Fitters reach a vehicle's fuses and controls through this side door, which swings 110° on upright hinges. Measured from the opening's lower hinge-side corner, the other corners lie 905 mm away at the bottom, 816 away and 349 up, and 502 straight up. Two hinges each take three 5 mm rivets, 23.5 mm from the hinge-side edge and 27 mm apart, centred 95 and 399 mm up. A quarter-turn latch with a 22 mm body and two flats, parallel to the opening's far edge, goes 805 mm away and 182 up. Its cam hooks behind a 20 mm square tube, centred on the opening's far edge just behind the skin, which also stops the door. It lives outdoors in rain and spray; 40 a year.

The longest free edges are the bottom and the sloping top, so these get 16 mm lips, folded inward, to keep the sheet flat. The far edge has none, because a lip there would strike the square tube that stops the door.

It is 2 mm DC01, laser-cut and folded. The leaf is the opening's shape set back 3 mm all round, which leaves room for paint and small errors in the welded surround. At 0.38 m² with its lips it weighs just under 6 kg.

The latch hole is 22.5 mm round with flats 20.2 apart, so the body can't turn when the knob does. Six 5.3 mm holes take the hinge rivets. Each lip stops about 6 mm short of the corners, which keeps the folds clear of the neighbouring edges. The top lip's hinge end is cut at a slant, from 9 mm short of the corner at the fold to 30 mm at the tip. The hinge pins stand 6 mm outside the skin, so a square end 6 mm short would swing about 17 mm toward the latch on its way out, where the sloping opening is 3.1 mm lower, and rub. The slanted end's tip swings 7.7 mm, where the opening is 1.4 mm lower, which leaves about 1.6 mm. Stopping the whole lip there would widen the gap above the leaf to 7 mm for those 30 mm, and let in more rain.

The free edges are broken by 0.3 mm on both faces before painting, because a hand meets the inner rims on the open door. The ends of the folds and the short edges beside them, which the model leaves sharp, are brushed the same way.

The model, in OpenSCAD:

```openscad
// Right door. x runs from the hinges to the latch, y up, and the outer face lies on z = 0; the opening's lower hinge-side corner is at (84, 827).
// The figures below draw a left door, which is mirrored at the end.

$fn = 96;
eps = 0.01;

RIVET_HOLE = 5.3;
EDGE_BREAK = 0.3;  // brushed onto the cut edges that a hand meets
SKIN = 2;
DOOR_GAP = 3;
DOOR_LIP = 16;
LIP_END = 6;  // from the corners to the ends of a lip
TOP_LIP_TIP = 30;  // from the corner at the hinges; the slanted end swings out clear of the sloping opening
DOOR = [[-989, 827], [-84, 827], [-84, 1329], [-900, 1176]];
DOOR_HINGE_Z = [922, 1226];
DOOR_LATCH = [-889, 1009];
HINGE_RIVETS = [for (v = [-27, 0, 27]) [22, v]];
PANEL_HOLE = 22.5;  // the standard cut-out of quarter-turn latches
LATCH_FLATS = 20.2;

BEND = 2 * SKIN;  // outer radius of the folds
DOOR_SLANT = atan2(DOOR[3][0] - DOOR[0][0], DOOR[3][1] - DOOR[0][1]);

function unit(v) = v / norm(v);

// A convex, counter-clockwise outline with each edge set back by its own gap.
function inset(corners, gaps) =
    let (n = len(corners))
    [for (k = [0 : n - 1])
        let (
            j = (k + n - 1) % n,
            u = unit(corners[k] - corners[j]),
            v = unit(corners[(k + 1) % n] - corners[k])
        )
        corners[k] + (v * gaps[j] - u * gaps[k]) / cross(u, v)];

// Flat sheet on z = 0, its edges broken on both faces by the given amounts.
module sheet(corners, breaks) {
    hull() {
        linear_extrude(SKIN) polygon(inset(corners, breaks));
        translate([0, 0, EDGE_BREAK])
            linear_extrude(SKIN - 2 * EDGE_BREAK) polygon(corners);
    }
}

module bend_profile() {
    translate([BEND, -BEND]) {
        intersection() {
            difference() {
                circle(BEND);
                circle(BEND - SKIN);
            }
            translate([-BEND, 0]) square(BEND);
        }
        // short tails into the leaf and the lip
        translate([0, BEND - SKIN]) square([eps, SKIN]);
        translate([-BEND, -eps]) square([SKIN, eps]);
    }
}

// A lip folded in along the edge from a to b; tip is where its free edge starts.
module lip(a, b, tip = LIP_END) {
    way = b - a;
    end = norm(way) - LIP_END;
    start = LIP_END + (tip - LIP_END) * (BEND - SKIN) / DOOR_LIP;
    low = -SKIN - DOOR_LIP;

    translate([a[0], a[1], 0])
        rotate(atan2(way[1], way[0])) {
            translate([start, 0, 0])
                rotate([90, 0, 90])
                    linear_extrude(end - start) bend_profile();
            translate([0, SKIN, 0])
                rotate([90, 0, 0])
                    sheet([[tip, low], [end, low], [end, -BEND], [start, -BEND]],
                          [EDGE_BREAK, EDGE_BREAK, 0, EDGE_BREAK]);
        }
}

// A door leaf inside its opening, outer face on z = 0, with lips folded in at the bottom and the top.
module lipped() {
    corners = inset(DOOR, [DOOR_GAP, DOOR_GAP, DOOR_GAP, DOOR_GAP]);
    fold = DOOR_GAP + BEND;

    translate([0, 0, -SKIN])
        sheet(inset(DOOR, [fold, DOOR_GAP, fold, DOOR_GAP]),
              [0, EDGE_BREAK, 0, EDGE_BREAK]);
    lip(corners[0], corners[1]);
    lip(corners[2], corners[3], TOP_LIP_TIP);
}

// Its flats keep the latch's body from turning.
module latch_hole() {
    translate([0, 0, -5])
        linear_extrude(6)
            offset(r = 1) offset(delta = -1)
                intersection() {
                    circle(d = PANEL_HOLE);
                    square([LATCH_FLATS, 2 * PANEL_HOLE], center = true);
                }
}

mirror([1, 0, 0])
    difference() {
        lipped();
        translate(DOOR_LATCH) rotate(180 - DOOR_SLANT) latch_hole();
        for (z = DOOR_HINGE_Z, p = HINGE_RIVETS)
            translate([DOOR[1][0] - DOOR_GAP / 2 - p[0], z + p[1], -5])
                cylinder(d = RIVET_HOLE, h = 6);
    }
```
